A rotary valve in a dosing pump has three settings, 120° apart, and is turned by a stepper through a belt. Design the part that tells a light barrier where the valve stands.

- It is carried by the valve's 40-tooth pulley, on a 5 mm stem. The pulley's face has two M3 holes, 8 mm either side of the axis. One is in line with the pulley's set screw; with the valve at home, the barrier stands 90° anticlockwise from that hole, seen from this face.
- The pulley has no flange on that face. The belt's back runs at 13.2 mm radius and mustn't wander off.
- The barrier's slot is 3.2 mm wide. Its beam crosses 17 mm from the axis, and the slot's bottom lies at 22 mm.
- One motor step turns the valve by 0.9°; top speed is one turn a second.
- After power-up the controller must be able to tell one setting from the other two.
- Quantity: 1,200 a year.

A flat disc with notches does both jobs: it interrupts the beam and closes the pulley's open side. At 38 mm across it covers the belt by almost 6 mm, reaches 2 mm past the beam, and stays 3 mm clear of the slot's bottom.

Three notches, 5 mm deep, sit 120° apart. Their floors lie 14 mm from the axis, so even there the disc covers the belt by 0.8 mm. Two are 2 mm wide and one is 3.5 mm. At the beam's radius that makes about 7° and 12°, or 7 and 13 motor steps, so the controller finds home by counting through a notch and needs no second sensor.

The sheet is 1.5 mm galvanised steel, which leaves 0.85 mm on each side in the slot and is stiff enough to hold the belt. The centre hole is 5.3 mm for the stem, and two 3.4 mm holes take the screws. The disc also fits half a turn out, which leaves every setting 60° from the nearest notch. Two equal holes can't prevent that, so a line engraved on the outer face, 6 mm long and 0.1 mm deep, points to the pulley's set screw. A hole through the sheet wouldn't do as a mark: with the disc turned over it could still point to the set screw, and the wide notch would lie opposite its place. The assembly drawing must show the line facing outward and in line with a key in the set screw. The wide notch then stands 90° anticlockwise from the set screw, seen from the disc's side.

It is laser-cut, engraved by the same laser and tumbled, with no bends. At 1,200 a year a stamping die wouldn't pay.

The model, in FreeCAD:

```python
"""Sensor disc. A notch for each of the valve's three settings; the wide one is home."""

import FreeCAD as App
import Part
from FreeCAD import Vector

T = 1.5
CLEAR = {2.5: 2.9, 3: 3.4, 4: 4.5}
SHAFT = 5
DISC_D = 38
DISC_SCREWS = [(-8, 0), (8, 0)]
MARK, MARK_DEEP = (12, 18, -0.25, 0.25), 0.1  # engraved line on the outer face; it points to the pulley's set screw


def block(u0, u1, v0, v1, start, end):
    return Part.makeBox(u1 - u0, v1 - v0, end - start, Vector(u0, v0, start))


def discs(spots, d, start, end):
    return [Part.makeCylinder(d / 2, end - start, Vector(x, y, start)) for x, y in spots]


disc = Part.makeCylinder(DISC_D / 2, T)

cuts = []
for turn, wide in ((0, 3.5), (120, 2), (240, 2)):
    notch = block(-wide / 2, wide / 2, DISC_D / 2 - 5, DISC_D, 0, T)
    cuts.append(notch.rotated(Vector(0, 0, 0), Vector(0, 0, 1), turn))
cuts += discs([(0, 0)], SHAFT + 0.3, 0, T)
cuts += discs(DISC_SCREWS, CLEAR[3], 0, T)
cuts.append(block(*MARK, T - MARK_DEEP, T))

result = disc.cut(cuts).removeSplitter()
Part.show(result)
```
